This plate closes the upper end of a sand-filled fuse and gives the puller handle its grip. 500 A at 50 Hz passes through its middle. Dimensions run from the body's axis; y is to the rear.

- Body: 71 mm square, cavity 54 x 53 mm with 18 mm corner radii, centred at y = 0.5, screws with 4 mm thread at ±26.5 mm both ways.
- Gasket between plate and body, 0.5 mm aramid paper: its flap, pricked for the wire, covers the wire hole from inside.
- Blade: 32 mm (along y) x 6 mm, centred at y = 5; its edges are rounded, and the rear one is tapered at 30° a side.
- Copper foot under the plate, 46 x 40 mm with 14 mm corner radii, centred on the blade: M4 screws at x = ±16.5, y = 0.
- Puller: seat at y = -39, neck 6 mm wide and 2.5 mm high, head 10 mm wide, 9.5 mm tall in all.
- Flag at y = -31.8: its 5 mm stem passes, its 8 mm body must stop.
- Wire, 0.2 mm, at y = -25.5, pulling rearward.
- Spring base, 0.12 mm thick, on top: 2.7 mm holes at x = ±9, y = -26.5.

Loads: 200 N forward on the lug; a couple of 8.6 Nm from the blade, tipping it rearward, through the foot and its screws; 0.1 MPa from inside. Yearly need: 60,000.

A steel plate would be a magnetic ring round 500 A and would heat, so this is 2 mm aluminium 5052-H32, stamped in one outline with its lug and then coined.

The 6 x 2 mm neck carries 200 N at 17 MPa. Under the head, 0.8 mm of flat a side bears 62 MPa. The blade's couple bends the plate hardest: 4.3 Nm across the 54 mm left beside the M4 screws makes about 120 MPa, without the foot's help; the sheet yields at 160 MPa or more. Inside pressure makes less.

A panel raised 0.4 mm stiffens the middle, and the foot sits in its recess. A rib runs out through the lug.

The spring needs no loose rivets: two 2.5 mm pegs are half-sheared from the sheet and headed to 3.5 mm over its base. The flag's slot is 6 mm wide, so the stem passes and the shoulders catch. The 1.6 mm wire hole is set forward, so that the wire bears on its rear edge. The blade has 0.2 mm of play all round.

CAD program (FreeCAD, mm):

```python
"""Top plate. With two pegs, half-sheared from the sheet and riveted over the spring to head_d."""

import FreeCAD as App
import Part
from FreeCAD import Vector
from math import acos, cos, radians, sin, tan

BLADE_W = 32
BLADE_T = 6
BLADE_SETBACK = 14.5  # blade's rear edge to the back of the body; 15 at most by IEC 60269-2, less the scatter of the ceramic body's firing
ENTRY_ANGLE, ENTRY_LAND = 30, 2  # lead-in for the jaws
LUG_SEAT, LUG_H, HEAD_W, NECK_W, NECK_H = 60, 9.5, 10, 6, 2.5
SEAT_W, SEAT_ROOT_W, LUG_R = 22, 24, 0.8
RIB_L, RIB_W, RIB_R, RIB_H = 12, 3, 0.5, 0.5  # the rib runs out through the lug's tip
BODY_W = 71
BODY_EDGE = 0.5
CAVITY_W = 54
CAVITY_L = 53
SCREW_PITCH = 53
PLATE_W, PLATE_R, PLATE_T = 69.5, 6, 2
PANEL_W, PANEL_L, PANEL_R, PANEL_H = 48, 41, 8, 0.4  # outline of the stiffening panel
BLADE_PLAY, BLADE_SCREW_PITCH = 0.2, 33
CORNER_HOLE_D, BLADE_HOLE_D = 5, 4.5
FLAG_SLOT_W, FLAG_SLOT_L, FLAG_SLOT_R = 6, 5, 1
PEG_PITCH, PEG_Y = 18, -26.5
PEG_D, PEG_H, PEG_HEAD_D = 2.5, 0.8, 3.5
WIRE_HOLE_D = 1.6
SEAL_LAND = 3.8
LEAF_T = 0.12
WIRE_D = 0.2
WIRE_Y = -25.5
ENTRY_Y = BODY_W / 2 - BLADE_SETBACK
BLADE_Y = ENTRY_Y - BLADE_W / 2
ENTRY_L = (BLADE_T - ENTRY_LAND) / 2 / tan(radians(ENTRY_ANGLE))
SEAT_Y = ENTRY_Y - LUG_SEAT
CAVITY_Y = (CAVITY_W - CAVITY_L) / 2
WALL_Y = CAVITY_Y - CAVITY_L / 2
SEAL_Y = WALL_Y - BODY_EDGE - SEAL_LAND
FLAG_SLOT_Y = SEAL_Y - FLAG_SLOT_L / 2
WIRE_HOLE_Y = WIRE_Y - (WIRE_HOLE_D - WIRE_D) / 2  # the wire bears on the hole's back
CORNERS = [(i * SCREW_PITCH / 2, j * SCREW_PITCH / 2) for i in (-1, 1) for j in (-1, 1)]
BLADE_SCREWS = [(i * BLADE_SCREW_PITCH / 2, 0) for i in (-1, 1)]
PEGS = [(i * PEG_PITCH / 2, PEG_Y) for i in (-1, 1)]
PLATE_HALF = [  # x, y, radius
    (HEAD_W / 2, SEAT_Y - LUG_H, LUG_R), (HEAD_W / 2, SEAT_Y - NECK_H, LUG_R),
    (NECK_W / 2, SEAT_Y - NECK_H, LUG_R / 2), (NECK_W / 2, SEAT_Y, LUG_R / 2),
    (SEAT_W / 2, SEAT_Y, LUG_R), (SEAT_ROOT_W / 2, -PLATE_W / 2, LUG_R),
    (PLATE_W / 2, -PLATE_W / 2, PLATE_R), (PLATE_W / 2, PLATE_W / 2, PLATE_R)]
PLATE_OUTLINE = PLATE_HALF + [(-x, y, r) for x, y, r in reversed(PLATE_HALF)]


def rounded_polygon(corners, z=0):
    """Closed wire around corners given as x, y, radius."""
    points = [Vector(x, y, z) for x, y, _ in corners]
    arcs = []
    for i, (_, _, radius) in enumerate(corners):
        corner = points[i]
        before = (points[i - 1] - corner).normalize()
        after = (points[(i + 1) % len(points)] - corner).normalize()
        half = before.getAngle(after) / 2
        middle = (before + after).normalize()
        setback = radius / tan(half)
        arcs.append((corner + before * setback, corner + middle * (radius / sin(half) - radius), corner + after * setback))
    edges = []
    for i, (start, middle, end) in enumerate(arcs):
        edges.append(Part.LineSegment(arcs[i - 1][2], start).toShape())
        edges.append(Part.Arc(start, middle, end).toShape())
    return Part.Wire(edges)


def rounded_rectangle(width, length, radius, z=0):
    """Closed wire, centred on the z axis."""
    x, y = width / 2, length / 2
    return rounded_polygon([(x, -y, radius), (x, y, radius), (-x, y, radius), (-x, -y, radius)], z)


def blade_section(play=0):
    """Round-edged bar with its entry edge tapered."""
    side, edge = BLADE_T / 2 + play, BLADE_W / 2 + play
    centre = edge - side  # of the round edge
    taper = radians(ENTRY_ANGLE)
    # the taper runs into the round edge at this angle
    angle = taper + acos(cos(taper) + (side - ENTRY_L) / side * sin(taper))
    x, y = side * cos(angle), centre + side * sin(angle)
    right = [Vector(side, -centre, 0), Vector(side, edge - ENTRY_L, 0), Vector(x, y, 0)]
    left = [Vector(-p.x, p.y, 0) for p in reversed(right)]
    return Part.Face(Part.Wire([
        Part.LineSegment(right[0], right[1]).toShape(),
        Part.LineSegment(right[1], right[2]).toShape(),
        Part.Arc(right[2], Vector(0, edge, 0), left[0]).toShape(),
        Part.LineSegment(left[0], left[1]).toShape(),
        Part.LineSegment(left[1], left[2]).toShape(),
        Part.Arc(left[2], Vector(0, -edge, 0), right[0]).toShape()]))


def emboss(width, length, radius, height):
    """A pressed pad with walls at 45 degrees, by the sizes of its flat top."""
    foot = rounded_rectangle(width + 2 * height, length + 2 * height, radius + height)
    top = rounded_rectangle(width, length, radius, height)
    return Part.makeLoft([foot, top], True, True)


def plate_forms():
    """The panel and the lug's rib, standing on z = 0."""
    return [emboss(PANEL_W, PANEL_L, PANEL_R, PANEL_H).translated(Vector(0, BLADE_Y, 0)),
            emboss(RIB_W, 2 * RIB_L, RIB_R, RIB_H).translated(Vector(0, SEAT_Y - LUG_H, 0))]


def end_plate():
    """The plate before its flag slot, wire hole and pegs; the inner face is at z = 0."""
    forms, slot = plate_forms(), blade_section(BLADE_PLAY)
    outline = Part.Face(rounded_polygon(PLATE_OUTLINE))
    plate = outline.extrude(Vector(0, 0, PLATE_T))
    for form in forms:
        plate = plate.fuse(form.translated(Vector(0, 0, PLATE_T)))
    for form in forms:
        plate = plate.cut(form)
    plate = plate.common(outline.extrude(Vector(0, 0, PLATE_T + RIB_H))).removeSplitter()
    depth = PLATE_T + PANEL_H
    holes = [slot.translated(Vector(0, BLADE_Y, 0)).extrude(Vector(0, 0, depth))]
    holes += [Part.makeCylinder(CORNER_HOLE_D / 2, depth, Vector(x, y, 0)) for x, y in CORNERS]
    holes += [Part.makeCylinder(BLADE_HOLE_D / 2, depth, Vector(x, y, 0)) for x, y in BLADE_SCREWS]
    for hole in holes:
        plate = plate.cut(hole)
    return plate


head_d = PEG_HEAD_D

plate = end_plate()
flag_slot = Part.Face(rounded_rectangle(FLAG_SLOT_W, FLAG_SLOT_L, FLAG_SLOT_R)).extrude(Vector(0, 0, PLATE_T))
plate = plate.cut(flag_slot.translated(Vector(0, FLAG_SLOT_Y, 0)))
plate = plate.cut(Part.makeCylinder(WIRE_HOLE_D / 2, PLATE_T, Vector(0, WIRE_HOLE_Y, 0)))
head_h = (PEG_H - LEAF_T) * (PEG_D / head_d) ** 2
for x, y in PEGS:
    plate = plate.cut(Part.makeCylinder(PEG_D / 2, PEG_H, Vector(x, y, 0)))
    plate = plate.fuse(Part.makeCylinder(PEG_D / 2, LEAF_T, Vector(x, y, PLATE_T)))
    plate = plate.fuse(Part.makeCylinder(head_d / 2, head_h, Vector(x, y, PLATE_T + LEAF_T)))

result = plate.removeSplitter()
Part.show(result)
```
